Thirty-seven pins in a D-sub cable plug must be held upright and insulated while wires are soldered to them, and while the plug is pushed into a wafer polisher's controller. Measured rearward from the front insulator's flat back, the pins have 1.5 mm bodies, knurled from 0.5 to 2.5 mm, with 2 mm collars just ahead of that face, and stand in staggered rows of 19 and 18 at 2.77 mm pitch, 2.84 mm apart; the rear shell is a D-shaped cup, 56.42 x 9.36 mm inside with 3.1 mm corners and 10-degree sides, whose floor at 2.2 mm has a 0.5 mm radius round it and a window of 54.02 x 6.96 mm, and shrunk sleeves over the joints begin at 3.6 mm. We need 2,000 a year for a dry bay at 15 to 40 °C, and no pull on the cable reaches the pins.

This piece sets every pin's place and sits close to the soldering, so it is injection-moulded in glass-filled PBT, which is stiff and stands up to the iron. All 37 holes run along the mould's pull.

Each hole is 1.49 mm across, 0.01 mm under the pin's body, and the knurl bites into it. The holes are 3.4 mm long, which takes in the whole knurl, and neighbours keep 1.28 mm of plastic between them. When the plug is pushed in, the collars bear on the front face, so the press fit does not carry the push alone.

The outline is 0.05 mm clear of the cup all round. Its rear shoulder lies at 2.24 mm, 0.04 mm more than the cup's depth, so closing the shells nips it. The middle stands through the window with 0.15 mm of play and ends 0.2 mm short of the sleeves.

One end is cut back by 0.6 mm to a flat for the gate, whose mark then cannot touch the shell.

The part in CadQuery (millimetres):

```python
"""Rear insulator. The pins are pressed into it, and it sets their places. The rear shell's lip nips it against the front insulator as the shells are riveted together. Z points forward, toward the pins' tips, and the front insulator's flat back is at Z = -2.4."""

from math import radians, tan
import cadquery as cq

PLAY, CLOSE, NIP = 0.15, 0.05, 0.04  # play in the rear shell's window, gap to its cup all round, and the shoulder's excess over the cup's depth
SHELL_T = 0.4
SHELL_R = 0.5
NOSE = (55.42, 8.36, 2.6, 10)
BACK_GROW, BACK_L, BACK_LIP = 0.5, 4.2, 1.2  # rear shell
PIN_PITCH = 2.77
PIN_ROWS = 2.84
PIN_BODY_D = 1.5
SPLIT_Z, INSULATOR_END = -2.4, -5.8
GATE_FLAT = NOSE[0] / 2 + BACK_GROW - CLOSE - 0.6  # on one end of each insulator: the gate's vestige stays clear of the shell
PIN_FIT = 0.01
PINS = [((i - (n - 1) / 2) * PIN_PITCH, y) for n, y in ((19, PIN_ROWS / 2), (18, -PIN_ROWS / 2)) for i in range(n)]


def d_outline(width, height, radius, slope, grow=0.0):
    """The D shape of a connector's face, wide side up."""
    x, y = width / 2 - radius, height / 2 - radius
    lean = 2 * y * tan(radians(slope))
    return (
        cq.Workplane("XY", origin=(0, 0, SPLIT_Z))
        .polyline([(x, y), (-x, y), (lean - x, -y), (x - lean, -y)])
        .close()
        .offset2D(radius + grow, "arc")
    )


insulator = (
    d_outline(*NOSE, BACK_GROW - CLOSE)
    .extrude(-(BACK_L + SHELL_T + SPLIT_Z + NIP))
    .edges("<Z")
    .fillet(SHELL_R)
)

# stands through the rear shell's window
insulator = insulator.union(
    d_outline(*NOSE, BACK_GROW - BACK_LIP - PLAY).extrude(INSULATOR_END - SPLIT_Z)
)

insulator = (
    insulator.faces(">Z")
    .workplane(origin=(0, 0, 0))
    .pushPoints(PINS)
    .hole(PIN_BODY_D - PIN_FIT)
)

insulator = insulator.cut(
    cq.Workplane("YZ", origin=(GATE_FLAT, 0, 0)).rect(20, 20).extrude(5)
)

result = insulator
```
